When our chuck stands upright and empty, its scroll ring can creep round under the weight of the hand lever. We want a light, lasting drag on it.

Three round pockets are ready in the fixed plate under the scroll, 175 mm from the axis. Each is 14.5 mm across and 4.1 mm deep, and the scroll's flat steel face runs 0.05 mm above the plate. The scroll can lift another 0.15 mm before its spiral meets the chuck body. The lever weighs about 0.35 kg, with its centre 255 mm out, so it pulls with roughly 0.9 N m.

The drag must not be felt when the jaws are tightened with 60 N m. Oil is present, and some grinding dust. One piece per pocket, 600 a year.

Oiled wool felt suits a slow rubbing contact: it springs back, holds its oil and does not score the steel. Each piece is a plain ring, laser-cut from 5 mm sheet, 14 mm outside with a 5 mm hole.

With the chuck upright the scroll's weight no longer holds it down, and the felt pushes it the full 0.2 mm off the plate. Pocket and gap then leave 4.3 mm of height, so the felt is squeezed by 14 %. On three rings of 134 mm² each that gives about 33 N in all, an estimate to be tested. With a friction of 0.2 at 175 mm the drag is 33 × 0.2 × 0.175 = 1.15 N m. That is more than the lever's 0.9, and little beside the 60 N m of tightening.

The ring is 0.5 mm smaller than its pocket, so it has room to spread when pressed. It needs no glue, because the scroll keeps it in.

The part in CadQuery (millimetres):

```python
"""Felt ring."""

import cadquery as cq

FELT_D = 14
FELT_BORE = 5
FELT_T = 5

result = (
    cq.Workplane("XY")
    .circle(FELT_D / 2)
    .circle(FELT_BORE / 2)
    .extrude(FELT_T)
)
```
